Close the rear of a gripper's air cylinder, for 6.5 bar, 1,000 times a year. The bore is 11 mm and narrows in a cone, at 20° to the axis, to 10.5 mm; the cone's lower end is the zero for these heights. A circlip holds the piece from above at 5.95 mm. The piston, with a 7.2 mm pocket in its face, comes up to zero and must stop there against this piece. A 2.5 mm air port enters from the side, centred at 1.75 mm, at an angle that the fitter will not line up, and its air has to reach the piston even when that is stopped. A spring of 6.7 mm outside diameter stands in the piston's pocket and needs its upper seat at 5.05 mm; it pushes with 15 to 18 N. The seal is a 9 × 1 O-ring.

Air and spring together press the cap against the circlip with 0.65 × 95 + 18 = 80 N, which is little for an aluminium piece of this size. It is turned from 6061-T6, cross-drilled and anodised.

The cap is 10.9 mm across and fills the height from the cone's lower end to the circlip. Its lower rim stops the piston. A 7.2 mm pocket takes the spring up to 5.05 mm and leaves a 0.9 mm end wall.

A waist of 9.6 mm diameter runs all round opposite the port, so the cap works at any angle. One 1.5 mm drilling right through the waist gives two openings into the pocket. From there air acts on the piston's centre even while its face lies on the rim.

The seal groove begins at 3.7 mm, above the port's upper edge at 3.0 mm. Its 9.36 mm root squeezes the cord by 18% in the 11 mm bore; this seal does not slide, so drag is no concern.

The part in CadQuery (millimetres):

```python
"""Cap. +z runs up to the circlip; the brief's zero, the cone's lower end, is at z = BORE_TOP."""

import math
import cadquery as cq

LEAD_IN, EDGE = 0.3, 0.2  # chamfers
SEAL_RAMP = 20  # degrees to the axis, of the bore's cone and of the cap's lower edge, which goes into it
BORE_PLAY = 0.1  # of piston and cap, before the anodising takes 0.035 of it
BORE_TOP = 19.25
CAP_SEAT_D = 11  # the bore, as wide as the grooves for switches in the cylinder's outside allow; its cone stops the cap and leads the piston seal in
CLIP_TOP = 26.2
GLAND_W = 1.3
STATIC_GAP = 0.82
CAP_GLAND_D = CAP_SEAT_D - 2 * STATIC_GAP
SPRING_Z, SPRING_L, SPRING_POCKET_D = 15.4, 8.9, 7.2
CLIP_T = 1
CAP_D, CAP_TOP = CAP_SEAT_D - BORE_PLAY, CLIP_TOP - CLIP_T
CAP_SEAL_Z = 23.6
WAIST_D, WAIST_LOW, WAIST_W, WAIST_HOLE_D = 9.6, 20.4, 1.85, 1.5  # air from the port goes round the waist and through its holes


def ramp(rise):
    """The length along the axis of a taper that rises so far."""
    return rise / math.tan(math.radians(SEAL_RAMP))


def groove(r, root, z, width):
    """The corners of a turned groove that begins at z."""
    return [(r, z), (root, z), (root, z + width), (r, z + width)]


r, pocket = CAP_D / 2, SPRING_POCKET_D / 2
cap = (
    cq.Workplane("XZ")
    .polyline([
        (pocket + LEAD_IN, BORE_TOP), (r - LEAD_IN, BORE_TOP), (r, BORE_TOP + ramp(LEAD_IN)), *groove(r, WAIST_D / 2, WAIST_LOW, WAIST_W),
        *groove(r, CAP_GLAND_D / 2, CAP_SEAL_Z - GLAND_W / 2, GLAND_W), (r, CAP_TOP - EDGE), (r - EDGE, CAP_TOP), (0, CAP_TOP),
        (0, SPRING_Z + SPRING_L), (pocket, SPRING_Z + SPRING_L), (pocket, BORE_TOP + LEAD_IN),
    ])
    .close()
    .revolve(360, (0, 0), (0, 1))
)
waist_holes = (
    cq.Workplane("XZ", origin=(0, 0, WAIST_LOW + WAIST_W / 2))
    .circle(WAIST_HOLE_D / 2)
    .extrude(CAP_D / 2, both=True)
)

result = cap.cut(waist_holes)
```
